- Job: close the back of a walking robot's pelvis and let the heat of three joint drives out, up to 34 W each.
- Datum: midway between the hip roll axes, on the waist's axis; y points back, z up.
- The front cover meets it at y = 0, and is to be held by this one.
- A pelvis plate has its rear face at y = 50.5, with M3 threads at x = ±26, z 104. A sensor on it reaches y = 57.5 at z 59.
- A Ø110 waist ring rises through the top, and widens to Ø114 at z 131.
- Each hip drive sits in a Ø88 cup. Its axis leaves the pelvis at x = ±81.5, y 0, z 49.4, sloping 30° down and outward. The hip turns right outside.
- Dry labs; 100 robots a year.

The seam at y = 0 runs through the middle of both hip openings, so the cover would draw from a mould with a single slide, for the fan's inlet in its floor. But 100 a year don't repay a mould, so I sinter the cover from PA12 and paint it.

It is a half shell with a 2.2 wall, from z 0 to 130, so it ends 1 under the waist ring's wider part. The back bulges to y = 63, which leaves about 3 over the sensor. The openings for the hips are Ø91, 1.5 clear of the cups. A rim, 4.5 wide and 1.8 proud, stiffens the shell there, where the cut takes away most of its side.

The heat needs a fan. Slots alone, three low down, 36 wide, and three higher up, 48 wide, each 3 high, give a weak draught: with 45 between the two sets and the air inside 40 K warmer, it moves about 0.05 l/s, which carries 2 W of the drives' 102 W. The skin sheds some 10 W more, so they fall about 90 W short.

So a 40 × 40 × 20 fan stands on the cover's floor, 8 clear of the cups, and blows 3 l/s in from below; with all 102 W this air warms by 28 K. It leaves through three level slots high in the back, each 4 high and 90 wide in all. The slots' 1080 mm² take 13 Pa and the inlet's 880 mm² take 20 Pa, so I choose a fan that drives 3 l/s against 40 Pa. Behind the plate only some 10 is free, too little for it.

A bar down the middle of the slots halves the strips between them to 45: a finger's 20 N then bends a strip with 35 MPa, where an unbroken one would see 73 and sintered PA12 breaks at about 45. Three bars across the inlet keep fingers off the blades. Four M3 × 30 button-head screws from below, with nuts, hold the fan; their heads are sunk in the floor. I ask the wiring's designer for a 12 V, 0.3 A lead to it, with a plug, so that the cover still comes off.

Two M3 screws hold the cover to the plate. Two more bosses, at x = ±26, z 22, take thread-forming screws from behind into the front cover, so no screw shows from the front. At ±22 they would leave only 35.6 between them for the fan; here they clear it by 1.8 on each side. I ask the front cover's designer to set its two holes to match.

The part in CadQuery (millimetres):

```python
"""Pelvis cover rear."""

import math
import cadquery as cq

LEG_X = 113
PITCH_DROP, PITCH_REACH, PITCH_RISE = 30, 52, 27  # hip pitch axis: its slope, and its output face from the roll axis
WALL = 2.2
VENT, VENT_PITCH, VENT_BAR = 4, 8, 4  # the slots' height, the step from one to the next, and the width of the bar down their middle
PELVIS = [(0, 48, -36, 36, 3), (3, 58, -47, 46, 3), (12, 66, -57, 55, 3.2), (35, 73, -63, 61, 3.4), (65, 75, -65, 63, 3.5), (95, 73, -64, 63, 3.3), (112, 67, -63, 62, 2.8), (130, 60, -60, 60, 2.1)]
HIP_RIM = (4.5, 1.8)
CLEARANCE = {2.9: 3.3, 3: 3.4}
SEAT_D = 89
PELVIS_PLATE = 6
PELVIS_MOUNTS, PELVIS_TIES = [(-26, 104), (26, 104)], [(-26, 22), (26, 22)]  # the fan stands between the ties
FAN, FAN_Y, FAN_SEAT = 40, 21, 5  # the fan's side, its middle, and the level on which it stands
INLET_D, INLET_BARS = 37, (-10, 0, 10)  # under the fan; the bars lie this far from its middle


def section(z, half, front, back, n, count=32):
    """A closed superellipse at height z, of fullness n; its seam lies at the middle of the back."""
    bend = lambda v: math.copysign(abs(round(v, 12)) ** (2 / n), v)
    turns = [k * math.pi / 360 for k in range(721)]
    fine = [(half * bend(math.sin(t)), (front + back) / 2 + (back - front) / 2 * bend(math.cos(t))) for t in turns]
    run = [0]
    for a, b in zip(fine, fine[1:]):
        run.append(run[-1] + math.dist(a, b))
    points, i = [], 0
    for k in range(count):
        s = run[-1] * k / count
        while run[i + 1] <= s:
            i += 1
        t = (s - run[i]) / (run[i + 1] - run[i])
        x, y = (a + (b - a) * t for a, b in zip(fine[i], fine[i + 1]))
        points.append(cq.Vector(x, y, z))
    return cq.Wire.assembleEdges([cq.Edge.makeSpline(points, periodic=True, parameters=list(range(count + 1)))])


def even(rows):
    """Rows at even steps, on curves that pass through the given ones and never overshoot them."""
    steps = [math.hypot(b[0] - a[0], max(abs(v - u) for u, v in zip(a[1:4], b[1:4]))) for a, b in zip(rows, rows[1:])]
    rates = [[(v - u) / h for u, v in zip(a, b)] for a, b, h in zip(rows, rows[1:], steps)]
    slopes = [rates[0], *([2 * p * q / (p + q) if p * q > 0 else 0 for p, q in zip(a, b)] for a, b in zip(rates, rates[1:])), rates[-1]]
    out, count = [], min(2 * len(rows), 20)
    for i in range(count):
        s, k = i * sum(steps) / (count - 1), 0
        while k < len(steps) - 1 and s > steps[k]:
            s, k = s - steps[k], k + 1
        t, h = s / steps[k], steps[k]
        out.append([(1 + 2 * t) * (1 - t) ** 2 * a + t * (1 - t) ** 2 * h * p + t * t * (3 - 2 * t) * b + t * t * (t - 1) * h * q for a, b, p, q in zip(rows[k], rows[k + 1], slopes[k], slopes[k + 1])])
    return out


def hull(rows, inset=0.0):
    """The smooth solid through rows, or the one that lies inset inside it. Every row keeps its height, so that two hulls meet at a crease."""
    rows, out = even(rows), []
    for k, row in enumerate(rows):
        a, b = rows[max(k - 1, 0)], rows[min(k + 1, len(rows) - 1)]
        leans = [math.atan2(way * (b[i] - a[i]), b[0] - a[0]) for i, way in ((1, 1), (2, -1), (3, 1))]
        half, front, back = (inset / math.cos(t) for t in leans)
        out.append(section(row[0], row[1] - half, row[2] + front, row[3] - back, row[4]))
    return cq.Workplane(obj=cq.Solid.makeLoft(out))


HIP_BRACKET = cq.Location((0, 0, 0), (0, 1, 0), PITCH_DROP) * cq.Location(cq.Plane((0, 0, 0), (-1, 0, 0), (0, 1, 0)))  # the hip link in the left hip's frame
PITCH = HIP_BRACKET * cq.Location(cq.Plane((PITCH_REACH, PITCH_RISE, 0), (0, 0, -1), (-1, 0, 0)))  # the hip pitch axis as z, from its output face


def hip_place(side):
    """From the pelvis; the right hip is the left one turned half round."""
    return cq.Location((side * LEG_X, 0, 0), (0, 0, 1), 90 - 90 * side)


FAR = 200
MOUNT_Y = SEAT_D / 2 + PELVIS_PLATE

# the skin, with a rim round each hip
wide, proud = HIP_RIM
rim = cq.Workplane("XY").workplane(offset=-45 - wide).circle(SEAT_D / 2 + 1 + wide).extrude(45 + wide).val()
skin = hull(PELVIS)
for side in (1, -1):
    skin = skin.union(hull(PELVIS[2:], -proud).intersect(cq.Workplane(obj=rim.moved(hip_place(side) * PITCH))))

# the room inside, less the fan's seat and the screws' bosses, which are left standing
room = (
    hull([(WALL, 46, -34, 34, 3), (4.6, 56.5, -45.5, 44.5, 3), *[(z, half - WALL, front + WALL, back - WALL, n) for z, half, front, back, n in PELVIS[2:-1]], (131, 57.5, -57.7, 57.7, 2.1)])
    .cut(cq.Workplane("XY", origin=(0, 1, 0)).box(FAN, FAR, FAN_SEAT, centered=(True, False, False)))
    .cut(cq.Workplane("XZ").pushPoints(PELVIS_TIES).circle(2.9 * 2.9 / 2).extrude(FAR, both=True))
    .cut(cq.Workplane("XZ", origin=(0, MOUNT_Y, 0)).pushPoints(PELVIS_MOUNTS).circle(9 / 2).extrude(-FAR))
)
shell = skin.cut(room)

# screws from behind: the ties to the front cover, and the mounts
ties = cq.Workplane("XZ", origin=(0, 4, 0))
mounts = cq.Workplane("XZ", origin=(0, MOUNT_Y + 3, 0))
shell = (
    shell.cut(ties.pushPoints(PELVIS_TIES).circle(CLEARANCE[2.9] / 2).extrude(5))
    .cut(ties.pushPoints(PELVIS_TIES).circle(2.1 * 2.9 / 2).extrude(-FAR))
    .cut(mounts.pushPoints(PELVIS_MOUNTS).circle(CLEARANCE[3] / 2).extrude(3))
    .cut(mounts.pushPoints(PELVIS_MOUNTS).circle(6.2 / 2).extrude(-FAR))
)

# level slots through the back, on both sides of a bar
vent_half = 47
shell = shell.cut(
    cq.Workplane("XZ", origin=(0, 0, 76 + VENT_PITCH))
    .rarray(vent_half + VENT_BAR / 2, VENT_PITCH, 2, 3)
    .rect(vent_half - VENT_BAR / 2, VENT)
    .extrude(-FAR)
)

# the fan's inlet and its bars
shell = shell.cut(cq.Workplane("XY", origin=(0, FAN_Y, -1)).circle(INLET_D / 2).extrude(FAN_SEAT + 2)).union(
    cq.Workplane("XY", origin=(0, FAN_Y, 1.5))
    .pushPoints([(0, y) for y in INLET_BARS])
    .box(INLET_D + 2, 2, FAN_SEAT - 2, centered=(True, True, False))
)

# the fan's screws, from below, with their heads sunk in the floor; a 40 mm fan has its holes on 32
fan_screws = cq.Workplane("XY", origin=(0, FAN_Y, 2))
shell = shell.cut(fan_screws.rarray(32, 32, 2, 2).circle(CLEARANCE[3] / 2).extrude(FAN_SEAT)).cut(
    fan_screws.rarray(32, 32, 2, 2).circle(6.2 / 2).extrude(-FAR)
)

# the hips' openings
opening = (
    cq.Workplane("XZ")
    .polyline([(0, -45), (SEAT_D / 2 + 1, -45), (SEAT_D / 2 + 1, 0), (SEAT_D / 2 + 2, 0), (56, 16), (56, 80), (0, 80)])
    .close()
    .revolve(360, (0, 0, 0), (0, 1, 0))
    .val()
)
for side in (1, -1):
    shell = shell.cut(cq.Workplane(obj=opening.moved(hip_place(side) * PITCH)))

# the rear half
result = shell.intersect(cq.Workplane("XY").box(800, 400, 1200, centered=(True, False, True)))
```
